Floor plate and ballast of a bench mixer whose tray circles at 2,500 rpm. With 4 kg of ware, 3.3 kg stays unbalanced at 1.8 mm radius; the machine may shake by 0.3 mm. Its other pieces weigh 10.7 kg; the empty machine may weigh 25 kg.

Positions x/y from the centre in mm, y to the rear:

- To be held true to each other: spindle housing, 100 mm flange, M5 screws at ±31/±31; columns, 25 mm, M8 thread, ±110/±76; lid posts, 25 mm, M12 thread, ±175/0.
- Cover's standoffs, M4 thread: ±196/±110.
- Neighbours bringing screws: feet, M8, ±172/±92; motor bridge, M5, −115.9 and −71.9/±52; mains box, M4, ±90/70.5 and 112.5; apron, M4, 0 and ±150/−119.5; cable clips, M4, 94.5/0 and −30/−74.5.
- Motor, 60 mm, ending level with the top face: −93.9/0. It needs air.

The mains box earths plate and bridge. The cover leaves 415.6 × 251.6 mm. Wiped with ethanol; 2,000 a year.

The plate has to be heavy, and accurate in a few places only. I take 12 mm mild steel S235, laser cut, drilled and painted, of about 9.1 kg. The machine then moves by 3.3 × 1.8 / (9.1 + 10.7 + 4) = 0.25 mm. In aluminium the plate would weigh 3.1 kg and the movement would be 0.33 mm. A 20 mm steel plate would bring the machine to 26 kg.

Milled seats, 2 mm deep with 0.1 mm of play, centre the spindle housing, columns and posts, so their position doesn't depend on screws in clearance holes. The 10 mm of steel left under the spindle housing is tapped right through, an M5 thread two diameters long.

Columns, posts and standoffs are screwed on from below; the other neighbours use threads in the plate. A 70 mm opening leaves a 5 mm ring for air round the motor. Paint is kept off seats and threads for fit, and from under box and bridge for earthing.

CAD program (FreeCAD, mm):

```python
"""Base."""

import FreeCAD as App
import Part
from FreeCAD import Vector

FOOT_H = 15
FOOT_X = 172
FOOT_Y = 92
BASE_L, BASE_W, BASE_T, BASE_R = 414, 250, 12, 2
BASE_TOP = FOOT_H + BASE_T
BASE_VENT = 70  # air opening under the motor
SEAT_DEEP, SEAT_PLAY = 2, 0.1  # milled seats that locate posts, columns and spindle
BOSS_X = 196
BOSS_Y = 110
APRON_SCREWS = [(x, -119.5) for x in (-150, 0, 150)]
MOTOR_X = -93.9
BRIDGE_SCREWS = (104, 44)
CASE_FLANGE = 100
CASE_SCREWS = 62
MOUNT_THREAD = 8
BOX_Y = 91.5
BOX_SCREWS = (180, 42)
CLIP_SCREW = 10.5
CLIPS = [
    App.Placement(Vector(x, y, BASE_TOP), App.Rotation(Vector(0, 0, 1), turn))
    for x, y, turn in ((84, 0, 0), (-30, -64, -90))
]  # 24 V, motor
COLUMN_X, COLUMN_Y, COLUMN_D = 110, 76, 25
POST_D = 25
POST_X = 175
POST_THREAD = 12
CLEAR = {3: 3.4, 4: 4.5, 5: 5.5, 8: 9, 12: 13.5}  # clearance holes
EDGE = 0.5


def corners(x, y):
    return [(-x, -y), (x, -y), (x, y), (-x, y)]


def drill(d, places):
    return [Part.makeCylinder(d / 2, BASE_T + 2, Vector(x, y, -1)) for x, y in places]


FEET, BOSSES, COLUMNS = corners(FOOT_X, FOOT_Y), corners(BOSS_X, BOSS_Y), corners(COLUMN_X, COLUMN_Y)
POSTS = [(-POST_X, 0), (POST_X, 0)]
BRIDGE_HOLES, BOX_HOLES = (corners(x / 2, y / 2) for x, y in (BRIDGE_SCREWS, BOX_SCREWS))
BRIDGE_FEET, BOX_FEET = [(MOTOR_X + y, x) for x, y in BRIDGE_HOLES], [(x, BOX_Y + y) for x, y in BOX_HOLES]
CASE_HOLES = corners(CASE_SCREWS / 2, CASE_SCREWS / 2)
CLIP_HOLES = [tuple(clip.multVec(Vector(CLIP_SCREW, 0, 0)))[:2] for clip in CLIPS]
BASE_TAPPED = {8: FEET, 5: BRIDGE_FEET + CASE_HOLES, 4: APRON_SCREWS + CLIP_HOLES + BOX_FEET}
BASE_DRILLED = {POST_THREAD: POSTS, MOUNT_THREAD: COLUMNS, 4: BOSSES}
BASE_SEATS = [(POST_D, POSTS), (COLUMN_D, COLUMNS), (CASE_FLANGE, [(0, 0)])]

base = Part.makeBox(BASE_L, BASE_W, BASE_T, Vector(-BASE_L / 2, -BASE_W / 2, 0))
base = base.makeFillet(BASE_R, [e for e in base.Edges if e.BoundBox.ZLength > BASE_T / 2])
base = base.cut(drill(BASE_VENT, [(MOTOR_X, 0)])[0])
base = base.makeChamfer(EDGE, [e for e in base.Edges if e.BoundBox.ZLength < BASE_T / 2])

seats = []
for d, places in BASE_SEATS:
    for x, y in places:
        seats.append(Part.makeCylinder((d + SEAT_PLAY) / 2, SEAT_DEEP + 1, Vector(x, y, BASE_T - SEAT_DEEP)))
base = base.cut(seats)

holes = []
for thread, places in BASE_TAPPED.items():
    holes += drill(thread, places)
for screw, places in BASE_DRILLED.items():
    holes += drill(CLEAR[screw], places)
base = base.cut(holes)

result = base
Part.show(result)
```
